Patients open this drawer themselves, so its front must be easy to grip and must not catch clothes. It closes an opening in a cabinet's bowed face: 422 wide and 127 high, the face bulging by 38 over a width of 480.

Depth is from the line where the bow meets the cabinet's sides, height from the bottom of the opening:

- The drawer's tray has a plastic front wall, 22 behind the line at its top edge, 97 up, and leaning by 3 degrees, so that its foot lies further back. It takes 4.2 mm screws from inside at 130 either side of the middle, 29 and 77 up.
- Two steel discs, 10 in diameter and 1.5 thick, meet magnets 13.5 behind the line, at 201 either side and 49 up.
- No handle may stand out from the bow.
- A pull-out board above has its own front, and fingers need room under it.
- Load in the drawer: 50 N. Twenty a year; wiped daily.

The front is a bowed shell, 2 mm thick and open behind, 418 wide and 123 high, so it clears the opening by 2 mm all round. With its bow, two finger recesses and inner bosses it would need a costly tool, so it is sintered in PA12. It lies corner to corner in the printer, and paint seals it for wiping.

Since no handle may stand out, the grip is sunk. An arched recess, 120 wide and 24 high, is let into the lower edge. A 70 mm opening in its roof lets fingers reach up behind the face and pull. Along the top, a slanted cut through the bow leaves a crescent of room for fingers under the board.

Four bosses, 11 in diameter, reach back to the tray's leaning wall, with pilot holes for its screws. Two of 14 mm end 12 behind the line and carry the steel discs. A blanked seat for a lock, 14 in diameter, stands 2 mm proud in the middle. With a square rim this step could catch clothes, so the rim has a chamfer of 2 mm at 45 degrees, down to the face.

The model, in build123d:

```python
"""Drawer front. z counts from the ground, and the bottom of the opening is at 891; y runs back from the line where the bow meets the sides, until the last step turns the piece for the printer."""

from build123d import *

SIDES = (1, -1)  # right, left
DIAGONAL = 45
DRAFT = 3
PILOT = {2.9: 2.3, 3.5: 2.7, 4.2: 3.3, 4.8: 3.8}  # for tapping screws
CABINET_W = 480
BOW = 38
INSIDE_X = 211
FRONT_HALF = INSIDE_X - 2
DRAWER_LOW = 893
DRAWER_TOP = 1016
DRAWER_BACK = 12
SCOOP_DEPTH, PULL_HALF, PULL_H, STUD_Z = 22, 60, 24, 975
TRAY_Y = 22
TRAY_TOP = 988
TRAY_SCREWS = [(s * 130, z) for z in (920, 968) for s in SIDES]
CATCH_W = 16
CATCHES = [(-1, 675), (-1, 940), (1, 940), (-1, 1037)]  # side, height: door, drawer twice, board


def rod(d, z0, z1, at=((0, 0),), mode=Mode.ADD, on=Plane.XY):
    with Locations(*(on.location * Pos(x, y, (z0 + z1) / 2) for x, y in at)):
        Cylinder(d / 2, abs(z1 - z0), mode=mode)


def bore(d, z0, z1, at=((0, 0),), on=Plane.XY):
    rod(d, z0, z1, at, Mode.SUBTRACT, on)


def block(x0, x1, y0, y1, z0, z1, mode=Mode.ADD):
    with Locations(((x0 + x1) / 2, (y0 + y1) / 2, (z0 + z1) / 2)):
        Box(abs(x1 - x0), abs(y1 - y0), abs(z1 - z0), mode=mode)


def prism(sketch, start, end, on=Plane.XY):
    with BuildPart() as solid:
        extrude(on.offset(start) * sketch, end - start, dir=on.z_dir)
    return solid.part


def diagonal(long_piece):
    """Long printed pieces lie corner to corner in the printer."""
    with BuildPart() as piece:
        add(long_piece, rotation=(0, 0, DIAGONAL))
    return piece.part


BOW_R = ((CABINET_W / 2) ** 2 + BOW**2) / (2 * BOW)
STRIKE_X = INSIDE_X - CATCH_W / 2 - 2


def bowed(half, back, depth=0.0):
    """The plan of a front piece: the cabinet's bow, depth behind its face, closed by a straight back."""
    with BuildSketch() as plan:
        with Locations((0, BOW_R - BOW)):
            Circle(BOW_R - depth)
        with Locations((0, back)):
            Rectangle(2 * half, back + 2 * BOW, align=(Align.CENTER, Align.MAX), mode=Mode.INTERSECT)
    return plan.sketch


def tray_wall():
    """The outside of the tray's front wall, which leans by its draft."""
    return Plane(Pos(0, TRAY_Y, TRAY_TOP) * Rot(90 + DRAFT, 0, 0) * Pos(0, -TRAY_TOP))


def solid(wall):
    with BuildPart() as form:
        add(prism(bowed(FRONT_HALF - wall, DRAWER_BACK + wall, wall), DRAWER_LOW + wall, DRAWER_TOP - wall))
        with BuildSketch(Plane.YZ):  # a slanted cut through the bow leaves a crescent under the board's edge
            knee = DRAWER_TOP - SCOOP_DEPTH - 1.25 * wall
            Polygon((-BOW - 4, knee - 3), (-BOW + 40, knee + 30), (-BOW - 4, knee + 30), align=None)
        extrude(amount=INSIDE_X, both=True, mode=Mode.SUBTRACT)
        with BuildSketch(Plane.XZ.offset(14 - wall)), Locations((0, DRAWER_LOW + PULL_H - pull_r)):
            Circle(pull_r + wall)
        extrude(amount=BOW, mode=Mode.SUBTRACT)
    return form.part

pull_r = (PULL_HALF**2 + PULL_H**2) / (2 * PULL_H)
with BuildPart() as bosses:
    rod(11, 0, 70, TRAY_SCREWS, on=tray_wall())
    rod(14, -DRAWER_BACK, BOW, [(s * STRIKE_X, z) for s, z in CATCHES[1:3]], on=Plane.XZ)
    add(prism(bowed(INSIDE_X, 60, 1), DRAWER_LOW, DRAWER_TOP), mode=Mode.INTERSECT)
with BuildPart() as front:
    add(solid(0).cut(solid(2)))
    add(bosses.part)
    block(-35, 35, 4 - BOW, -17, DRAWER_LOW + 10, DRAWER_LOW + PULL_H + 4, Mode.SUBTRACT)  # fingers reach up behind the face
    with Locations(Plane.XZ.location * Pos(0, STUD_Z, BOW + 0.5)):
        Cone(8, 5, 3)  # blanked seat for a lock: rooted 1 deep, 14 across at the face, and sloping so that clothes slide over it
    bore(8, BOW, BOW + 2, [(0, STUD_Z)], Plane.XZ)
    bore(PILOT[4.2], 0, 14, TRAY_SCREWS, tray_wall())

result = diagonal(front.part)
```
